Job: hold a spinning blade up against its hub, on the underside of a combat robot, with 4 mm between blade and floor. It turns with the blade at 13,400 rpm.

Everything is on one axis, with heights from the floor:

- Blade underside at 4 mm. Six M3 countersunk screws on a 33 mm circle pass up through it into the hub.
- The hub's foot ends 4.4 mm up, inside the blade's hole.
- Bearing rings, 22 mm outside, start at 3 mm. The outer one turns with the hub and must not be able to drop out; the needles want shielding from grit.
- A fixed skid, 16.5 mm across, stands in the middle from the floor to 2.6 mm. A 13.8 mm shoulder on top of it reaches 3 mm and carries the inner ring.
- The floor has seams up to 2 mm, which the part may meet while turning. It shouldn't catch on them.
- The blade must be clamped first, even if it is 0.4 mm thin.

With 4 mm to the floor, the ring can only be thin: 2.5 mm, which leaves 1.5 mm below it. A 2 mm seam can therefore touch it, so the outer 2 mm of its underside slopes up at 20°. The slope ends 2.2 mm above the floor and rides over the edge instead of butting against it.

It is round and runs fast, so it is turned from 7075-T6, then drilled. At 44 mm across, its flat underside reaches 20 mm radius, and the screws' countersinks end at 19.9 mm, just inside the slope. The heads sit flush.

A 22.1 mm cup clears the bearing. Below it a 1.1 mm ledge narrows to 17.5 mm, which leaves 0.5 mm round the skid: it shields the needles and keeps the outer ring in. The inner ring would pass through, and rests on the skid. The ledge stops 0.4 mm short of the bearing, so the ring always presses on the blade first.

The part in build123d (millimetres):

```python
"""Blade retainer. Clamps the blade; its ledge keeps the bearings' outer rings in the hub, and shields the needles.

z = 0 is its underside, 1.5 mm above the floor.
"""

import math
from build123d import *

LEAD_IN = 0.3
M3_HOLE = 3.4
M3_HEAD = 6.72
BLADE_Z = 4
BLADE_PCD = 33
BLADE_SCREWS = 6
BEARING_OD = 22
SKID_H = 3
SKID_D = 16.5
SKID_SLOPE = 20
PLATE_SPREAD = 0.4  # the hub's foot and the ledge stop short by this, so that the thinnest blade is still clamped
RETAINER_D, RETAINER_T, RETAINER_RAMP = 44, 2.5, 2  # its rim slopes like the skid, and rides over a 2 mm seam in the floor
RETAINER_RISE = RETAINER_RAMP * math.tan(math.radians(SKID_SLOPE))
RETAINER_BORE, RETAINER_CUP, RETAINER_LEDGE = SKID_D + 1, BEARING_OD + 0.1, SKID_H - PLATE_SPREAD - (BLADE_Z - RETAINER_T)


def polar(radius, angle, centre=(0, 0)):
    return (centre[0] + radius * math.cos(math.radians(angle)), centre[1] + radius * math.sin(math.radians(angle)))


def circle_of(pcd, count, start=0, centre=(0, 0)):
    return [polar(pcd / 2, start + 360 * k / count, centre) for k in range(count)]


def at(places, z, flipped=False):
    return [Location((x, y, z), (180 * flipped, 0, 0)) for x, y in places]


def half_section(points):
    """The section of a turned piece, from (radius, z) corners."""
    with BuildSketch(Plane.XZ) as section:
        Polygon(*points, align=None)
    return section.sketch


BLADE_HOLES = circle_of(BLADE_PCD, BLADE_SCREWS, 30)

with BuildPart() as retainer:
    revolve(half_section([
        (RETAINER_BORE / 2, 0), (RETAINER_D / 2 - RETAINER_RAMP, 0), (RETAINER_D / 2, RETAINER_RISE), (RETAINER_D / 2, RETAINER_T), (RETAINER_CUP / 2 + LEAD_IN, RETAINER_T),
        (RETAINER_CUP / 2, RETAINER_T - LEAD_IN), (RETAINER_CUP / 2, RETAINER_LEDGE), (RETAINER_BORE / 2, RETAINER_LEDGE)]), Axis.Z)
    with Locations(*at(BLADE_HOLES, 0, True)):
        CounterSinkHole(M3_HOLE / 2, M3_HEAD / 2, counter_sink_angle=90)

result = retainer.part
```
